Radio noise leaks through the gap between a plug and its metal cage. This part bridges that gap electrically, and also the seam between the plug's two castings.
- Seat: 13.15×8.15 mm in section with 0.45 mm corners, from 41.4 to 47.5 mm behind the nose. There the body steps out to a rear block. In both sides of the block a recess, about flush with the seat, runs on to 49.5 mm; it reaches from 0.2 mm below the body's underside to 8.4 mm above it, and leaves room for spring tips.
- Cage: 14.0×8.95 mm inside, with the plug centred in it.
- Underneath, a strip 6.3 mm wide in the middle must stay free for the cage's tongue from 42.0 mm back. Ahead of that, a groove 0.2 mm deep crosses the underside from 40.5 to 41.9 mm.
- It touches all four cage walls, survives repeated plugging and cannot slide off.
- It is fitted after the castings are closed.
- 100,000 a year.

Contact on four walls through a gap of some 0.4 mm calls for many soft springs, so I stamp a comb from 0.1 mm spring steel 301 in a progressive die. There are nine fingers on top, five on each side and two on either side of the tongue. They are cut at a 1.47 mm pitch and rise at 11.5 degrees.

Their crests stand about 0.2 mm over the cage wall. Bent back over 2.6 mm, they see 3 × 193,000 × 0.1 × 0.2 / (2 × 2.6²) = 860 MPa, which needs hard strip and rules out a thicker one. The tips turn inward again, so they do not catch when the plug is drawn out.

The band opens to go over the closed plug. Its ends then overlap by 2 mm in the groove ahead of the tongue and are laser welded. Tines at the upper corners reach to 0.1 mm from the rear block and keep the ring from creeping back.

The model, in CadQuery:

```python
"""EMI collar. A band that is wrapped tight in its groove; its ends overlap under the plug and are laser welded there."""

import math

import cadquery as cq

WIDTH = 13.55
HEIGHT = 8.55
STOP_Y = 47.5
BAND_Y, GROOVE = (41.4, 43.7), 0.2  # the collar's band and its seat
PLAY = 0.1
COLLAR_T, COLLAR_R, COLLAR_GAP = 0.1, 0.4, 6.8
FINGER_PITCH, FINGER_SLOT, FINGER_ANGLE, FINGER_RUN = 1.47, 0.22, 11.5, 2.6
TOP_FINGERS, SIDE_FINGERS, LOW_FINGERS = 9, 5, 2
TOP_LIP, SIDE_LIP, TINE_LEG = (0.9, FINGER_ANGLE), (1.6, 6), 0.12  # lips: length, angle
STRAP_Y, STRAP_X, LAP, JOGGLE_X, JOGGLE_ANGLE = (40.6, 41.9), 5.9, 2, 1.7, 15  # the band's ends meet under the plug, ahead of the cage's tongue
JOGGLE = COLLAR_T + 0.01
DIMPLE_D, DIMPLE_H, DIMPLE_Y, DIMPLE_Z = 0.4, 0.1, 42.4, 6.6
COLLAR_X = WIDTH / 2 - GROOVE + COLLAR_T / 2  # middle of the strip
COLLAR_Z = (GROOVE - COLLAR_T / 2, HEIGHT - GROOVE + COLLAR_T / 2)
COLLAR_Y, SLOT_Y = BAND_Y[0] + PLAY, BAND_Y[1] - 0.2
TINE_L = STOP_Y - PLAY - SLOT_Y


def bent(workplane, points, thickness, radius):
    """The section of a strip whose middle runs through the points."""
    points = [cq.Vector(*point) for point in points]
    runs = [(end - start).normalized() for start, end in zip(points, points[1:])]
    normals = [cq.Vector(-run.y, run.x) for run in runs]
    middle = radius + thickness / 2

    def skin(offset):
        """One side of the strip: its start, three points for each bend, its end."""
        track = [points[0] + normals[0] * offset]
        for corner, before, after in zip(points[1:], normals, normals[1:]):
            turn = math.copysign(1, before.cross(after).z)
            outward = (before + after).normalized() * -turn
            centre = corner - outward * (middle / abs(outward.dot(before)))
            r = middle - turn * offset
            track += [centre - before * (turn * r), centre + outward * r, centre - after * (turn * r)]
        return track + [points[-1] + normals[-1] * offset]

    left, right = skin(thickness / 2), skin(-thickness / 2)[::-1]
    section = workplane.moveTo(left[0].x, left[0].y)
    for track in (left, right):
        section = section.lineTo(track[0].x, track[0].y) if track is right else section
        for i in range(1, len(track) - 1, 3):
            start, mid, end = track[i : i + 3]
            section = section.lineTo(start.x, start.y).threePointArc((mid.x, mid.y), (end.x, end.y))
        section = section.lineTo(track[-1].x, track[-1].y)
    return section.close()


def comb(count, width, lip):
    """A row of fingers across x, which spring up from the strip's middle at z = 0."""
    rise, fall = math.radians(FINGER_ANGLE), math.radians(lip[1])
    root = (BAND_Y[1], 0)
    crest = (root[0] + FINGER_RUN * math.cos(rise), FINGER_RUN * math.sin(rise))
    tip = (crest[0] + lip[0] * math.cos(fall), crest[1] - lip[0] * math.sin(fall))
    fingers = bent(cq.Workplane("YZ"), [(SLOT_Y, 0), root, crest, tip], COLLAR_T, COLLAR_R).extrude(width / 2, both=True)
    slots = (
        cq.Workplane("XY", origin=(0, crest[0], 0))
        .rarray(FINGER_PITCH, 1, count - 1, 1)
        .box(FINGER_SLOT, 4 * FINGER_RUN, FINGER_RUN)
    )
    return fingers.cut(slots)


COLLAR_CORNER = COLLAR_R + COLLAR_T / 2
TINE = COLLAR_CORNER + TINE_LEG
TOP_COMB, SIDE_COMB = (width - 2 * (TINE + FINGER_SLOT) for width in (2 * COLLAR_X, COLLAR_Z[1] - COLLAR_Z[0]))
LOW_COMB = LOW_FINGERS * FINGER_PITCH - FINGER_SLOT

low, high = COLLAR_Z
side = cq.Plane(origin=(COLLAR_X, 0, (low + high) / 2), xDir=(0, 0, -1), normal=(1, 0, 0))
under = cq.Plane(origin=(COLLAR_GAP / 2 + LOW_COMB / 2, 0, low), xDir=(-1, 0, 0), normal=(0, 0, -1))
collar = bent(
    cq.Workplane("XZ", origin=(0, COLLAR_Y, 0)),
    [(COLLAR_GAP / 2, low), (COLLAR_X, low), (COLLAR_X, high), (0, high)],
    COLLAR_T,
    COLLAR_R,
).extrude(-(SLOT_Y - COLLAR_Y))
# The upper corner runs on as a tine, which keeps the band in its seat by bearing on the rear block
tine = bent(
    cq.Workplane("XZ", origin=(0, SLOT_Y, 0)),
    [(COLLAR_X, high - TINE), (COLLAR_X, high), (COLLAR_X - TINE, high)],
    COLLAR_T,
    COLLAR_R,
).extrude(-TINE_L)
collar = (
    collar.union(tine)
    .union(comb(SIDE_FINGERS, SIDE_COMB, SIDE_LIP).val().moved(cq.Location(side)))
    .union(comb(LOW_FINGERS, LOW_COMB, TOP_LIP).val().moved(cq.Location(under)))
)
bump, hollow = (
    cq.Solid.makeCone(
        DIMPLE_D / 2 + DIMPLE_H,
        DIMPLE_D / 2,
        DIMPLE_H,
        pnt=cq.Vector(COLLAR_X + face, DIMPLE_Y, DIMPLE_Z),
        dir=cq.Vector(1, 0, 0),
    )
    for face in (COLLAR_T / 2, -COLLAR_T / 2)
)
collar = collar.union(bump).cut(hollow).mirror("YZ", union=True)
collar = collar.union(comb(TOP_FINGERS, TOP_COMB, TOP_LIP).translate((0, 0, high)))
# The ends, one of which steps out over the other
step = JOGGLE_X - JOGGLE / math.tan(math.radians(JOGGLE_ANGLE))
strap = cq.Workplane("XZ", origin=(0, STRAP_Y[0], 0))
outer = bent(
    strap,
    [(STRAP_X, low), (JOGGLE_X, low), (step, low - JOGGLE), (-LAP / 2, low - JOGGLE)],
    COLLAR_T,
    COLLAR_R,
).extrude(-(STRAP_Y[1] - STRAP_Y[0]))
inner = (
    cq.Workplane("XZ", origin=(0, STRAP_Y[0], 0))
    .center((LAP / 2 - STRAP_X) / 2, low)
    .rect(STRAP_X + LAP / 2, COLLAR_T)
    .extrude(-(STRAP_Y[1] - STRAP_Y[0]))
)

result = collar.union(outer).union(inner)
```
